- Job: side rail under the arm of a building-kit desk lamp. It flanks the lamp housing and offers holes for further building.
- Datum: the rail's middle, x toward the arm's tip, z up.
- The arm's beam lies above, with the joint plane at z = 4. Two friction pins along z join them at x = -8 and x = 24.
- Pins: 4.8 mm, with a 5.6 mm collar that reaches 0.85 mm past the joint plane. Their lips open to 5.5 mm from 7.15 mm past it. A pin draws out at about 26 N.
- The same pins must fit at every 8 mm from x = -40 to 40, from either face.
- The lamp housing's side is 4.1 mm from the rail's axis, and the head ends at x = 44.
- Load: a hand pressing down with 10 N on the front end.
- Indoors, handled by children. 20,000 a year.

Eleven holes in a row, all pointing one way, suit ABS in a plain two-plate mould parted at mid-thickness. The bar is 87.4 mm long, 7.4 mm wide and 7.8 mm thick, which leaves 0.4 mm to the lamp housing.

Each hole is 4.84 mm at its narrowest, with a 6 mm counterbore 0.8 mm deep at both ends. One counterbore takes the collar. The other gives the lips a shoulder 7 mm from the joint face.

A solid bar would have thick lumps between the holes that sink as they cool. Hourglass pockets, 3 mm deep from each face, leave a 1.8 mm web and 1.1 mm flanks.

With 10 N at the tip, 19.7 mm past the front pin, the section at that hole sees 197 x 3.9 / 78 = 10 MPa. The front pin is pulled with 10 x 51.7 / 32 = 16 N, below its 26 N.

The part in FreeCAD (millimetres):

```python
"""Beam 11."""

import math
import FreeCAD as App
import Part
from FreeCAD import Vector

PITCH = 8
BEAM_W, BEAM_T = 7.4, 7.8
HALF = BEAM_T / 2
HOLE_D = 4.84                                # at its narrowest; draft opens it to 4.9
BORE_D, BORE_T = 6, 0.8
RING_R, WAIST_W, WAIST_DEPTH = 3.6, 5.2, 3   # hourglass pockets between the holes
DRAFT = 0.5
BOTH = (-1, 1)


def row(count):
    """Places of a row of holes about its middle."""
    return [(k - (count - 1) / 2) * PITCH for k in range(count)]


def draft(length):
    """How far a drafted wall leans over that length."""
    return length * math.tan(math.radians(DRAFT))


def slot(length, radius, z):
    """The outline of a slot along x, with that length between its end centres."""
    edges = []
    for s in BOTH:
        start = Vector(-s * length / 2, s * radius, z)
        end = Vector(s * length / 2, s * radius, z)
        middle = Vector(s * (length / 2 + radius), 0, z)
        edges.append(Part.LineSegment(start, end).toShape())
        edges.append(Part.Arc(end, middle, Vector(s * length / 2, -s * radius, z)).toShape())
    return Part.Wire(edges)


def core(diameter, length, z, s):
    """A drafted round core from height z outward, up or down, narrowest at its start."""
    return Part.makeCone(diameter / 2, diameter / 2 + draft(length), length,
                         Vector(0, 0, s * z), Vector(0, 0, s))


def pin_hole():
    """The pin hole along z, with a counterbore at each end."""
    cores = []
    for s in BOTH:
        cores.append(core(HOLE_D, HALF, 0, s))
        cores.append(core(BORE_D, BORE_T + 0.1, HALF - BORE_T, s))
    return cores[0].multiFuse(cores[1:])


def waist_outline(inset, z):
    """The hourglass outline between two holes, moved inward by the inset."""
    corner = 0.3
    center_y = WAIST_W / 2 - corner
    lean = math.asin(center_y / (RING_R + corner))
    flat = PITCH / 2 - (RING_R + corner) * math.cos(lean)
    edge, ring, radius = WAIST_W / 2 - inset, RING_R + inset, corner - inset
    tip, flank = PITCH / 2 - ring * math.cos(lean), ring * math.sin(lean)
    bend = (math.pi / 2 - lean) / 2
    bend_x, bend_y = flat + radius * math.cos(bend), center_y + radius * math.sin(bend)
    edges = []
    for s in BOTH:
        a = Vector(-s * flat, s * edge, z)
        b = Vector(s * flat, s * edge, z)
        c = Vector(s * tip, s * flank, z)
        d = Vector(s * tip, -s * flank, z)
        e = Vector(s * flat, -s * edge, z)
        edges += [
            Part.LineSegment(a, b).toShape(),
            Part.Arc(b, Vector(s * bend_x, s * bend_y, z), c).toShape(),
            Part.Arc(c, Vector(s * (PITCH / 2 - ring), 0, z), d).toShape(),
            Part.Arc(d, Vector(s * bend_x, -s * bend_y, z), e).toShape(),
        ]
    return Part.Wire(edges)


def waist_pocket(depth=WAIST_DEPTH):
    """The hourglass pocket between two holes of a row along x, in the upper face."""
    return Part.makeLoft([waist_outline(draft(depth), HALF - depth), waist_outline(0, HALF)], True, True)


holes = 11

lower, upper = [
    Part.makeLoft([slot((holes - 1) * PITCH, BEAM_W / 2, 0),
                   slot((holes - 1) * PITCH, BEAM_W / 2 - draft(HALF), s * HALF)], True, True)
    for s in BOTH
]
piece = lower.fuse(upper).removeSplitter()

hole = pin_hole()
piece = piece.cut([hole.translated(Vector(x, 0, 0)) for x in row(holes)])

pocket = waist_pocket()
piece = piece.cut([
    pocket.rotated(Vector(0, 0, 0), Vector(1, 0, 0), flip).translated(Vector(x, 0, 0))
    for x in row(holes - 1) for flip in (0, 180)
])

result = piece
Part.show(result)
```
